The bait boat's deck must lift off its hull for service and seal again afterwards. Design the member inside the deck's ABS skirt that the hull is screwed up against.

Take insets from the boat's outline: 330 mm wide, straight to 170 mm from the stern datum, then arcs of R3220 through 5.3 degrees and R647 to the bow. The transom line is at 2 mm.

- Skirt's inner face: inset 2.7 at the hull flange, 4.8 at 8 mm higher, with an R2.7 inner corner. Seen from above, its corners are R7.7 at the stern and R10.7 at the bow.
- Height from flange to gunwale underside: 8.2 mm.
- Hull flange: 2.5 thick, its top flat to inset 14.7, then rounded down at R6 into the hull. Hull side: inset 18.
- Twenty 2.9 x 9.5 tapping screws from below, equally spaced at inset 7.7 from mid-transom.
- Foam tape 6 x 3, outer edge at inset 11, to be squeezed by a third.

The boat is lifted by its deck with 80 N. Expect rain and lake water. We need 300 a year.

The screws need more depth than a formed skirt offers, and the foam needs a controlled gap. A closed ring does both. It is milled from ABS sheet from both sides, so it can be bonded to the ABS deck and expands with it.

The ring is 8 high and runs from inset 4.6 to 18. Its upper outer edge has a 3 mm round that fits into the skirt's corner. Adhesive holds it over the side, round and top, and fills the tapered gap.

The screws pass the 2.5 flange and bite 7 mm into 2.3 mm pilot holes. Each hole has 1.95 of plastic on either side, between the outer face and the seal rebate. Above 5 mm the round thins the outer side, to 1.2 at the screw's tip, where only its point reaches.

That rebate starts at inset 10.8 and is 2 deep, so the flange closes directly on the rail and leaves the 3 mm tape squeezed by a third over its outer 3.7 mm. Over the flange's round the squeeze falls off, to 18% at the tape's inner edge, so only the outer band can be counted on to seal. The inner 2.3 mm thus misses the third that is asked for. To mend this, the rebate's roof must slope down from 2 deep at inset 14.7 to 1.5 at inset 17, which squeezes the tape there by 33 to 38%. A 3.5 deep relief on top, inboard of inset 12, saves weight and leaves 2.5 above the seal.

The part in FreeCAD (millimetres):

```python
"""Sheer rail. Its rounded edge locates it in the skirt, to which it is bonded over the side, the round and the top."""

import math

import FreeCAD as App
import Part
from FreeCAD import Vector


def sin(angle):
    return math.sin(math.radians(angle))


def cos(angle):
    return math.cos(math.radians(angle))


BOND = 0.1  # glue line
BEAM, STERN_Y = 330, 2
WAIST_Y, WAIST_R, WAIST_TURN, BOW_R = 170, 3220, 5.3, 647
SHEER_INSET = 4.6
SCREW_INSET = 7.7
SEAL_INSET = 11
HULL_INSET = 18
SHEER_T, SHEER_R, SEAM_QUARTER_R, SEAM_NOSE_R = 8, 3, 8, 11
RELIEF_INSET, RELIEF_DEPTH = 12, 3.5  # lightens the rail inboard of its bond to the deck
SEAL_GAP = 2
SEAM_SCREWS, SEAM_PILOT = 20, 2.3
WAIST_CENTRE = Vector(BEAM / 2 - WAIST_R, WAIST_Y, 0)
BOW_CENTRE = WAIST_CENTRE + Vector(cos(WAIST_TURN), sin(WAIST_TURN), 0) * (WAIST_R - BOW_R)


def arc(x, y, radius, start, end):
    return Part.makeCircle(radius, Vector(x, y, 0), Vector(0, 0, 1), start, end)


def plan(inset):
    """The boat's outline, drawn in by inset: its edges in order, from the transom round by starboard."""
    x, aft = BEAM / 2 - inset, STERN_Y + inset
    waist_r, bow_r = WAIST_R - inset, BOW_R - inset
    quarter_x, quarter_y = x - SEAM_QUARTER_R, aft + SEAM_QUARTER_R
    # the nose round touches both bow arcs
    nose_turn = math.degrees(math.acos(-BOW_CENTRE.x / (bow_r - SEAM_NOSE_R)))
    nose_y = BOW_CENTRE.y + (bow_r - SEAM_NOSE_R) * sin(nose_turn)
    return [
        Part.makeLine(Vector(-quarter_x, aft, 0), Vector(quarter_x, aft, 0)),
        arc(quarter_x, quarter_y, SEAM_QUARTER_R, 270, 360),
        Part.makeLine(Vector(x, quarter_y, 0), Vector(x, WAIST_Y, 0)),
        arc(WAIST_CENTRE.x, WAIST_Y, waist_r, 0, WAIST_TURN),
        arc(BOW_CENTRE.x, BOW_CENTRE.y, bow_r, WAIST_TURN, nose_turn),
        arc(0, nose_y, SEAM_NOSE_R, nose_turn, 180 - nose_turn),
        arc(-BOW_CENTRE.x, BOW_CENTRE.y, bow_r, 180 - nose_turn, 180 - WAIST_TURN),
        arc(-WAIST_CENTRE.x, WAIST_Y, waist_r, 180 - WAIST_TURN, 180),
        Part.makeLine(Vector(-x, WAIST_Y, 0), Vector(-x, quarter_y, 0)),
        arc(-quarter_x, quarter_y, SEAM_QUARTER_R, 180, 270),
    ]


def seam_plan(inset, z=0):
    return Part.Face(Part.Wire(plan(inset))).translated(Vector(0, 0, z))


def seam_holes():
    """Evenly spaced round the boat, from the middle of the transom."""
    edges = plan(SCREW_INSET)
    length = sum(e.Length for e in edges)
    points = []
    for k in range(SEAM_SCREWS):
        distance = (edges[0].Length / 2 + k * length / SEAM_SCREWS) % length
        for e in edges:
            if distance <= e.Length:
                points.append(e.valueAt(e.getParameterByLength(distance)))
                break
            distance -= e.Length
    return points


rail = seam_plan(SHEER_INSET).extrude(Vector(0, 0, SHEER_T))
rail = rail.makeFillet(SHEER_R, [e for e in rail.Edges if e.CenterOfMass.z > SHEER_T - 0.01])
rail = rail.cut(seam_plan(HULL_INSET).extrude(Vector(0, 0, SHEER_T)))
rail = rail.cut(seam_plan(SEAL_INSET - 2 * BOND).extrude(Vector(0, 0, SEAL_GAP)))
rail = rail.cut(seam_plan(RELIEF_INSET, SHEER_T - RELIEF_DEPTH).extrude(Vector(0, 0, RELIEF_DEPTH)))
rail = rail.cut([
    Part.makeCylinder(SEAM_PILOT / 2, 2 * SHEER_T, p - Vector(0, 0, SHEER_T / 2))
    for p in seam_holes()
])

result = rail
Part.show(result)
```
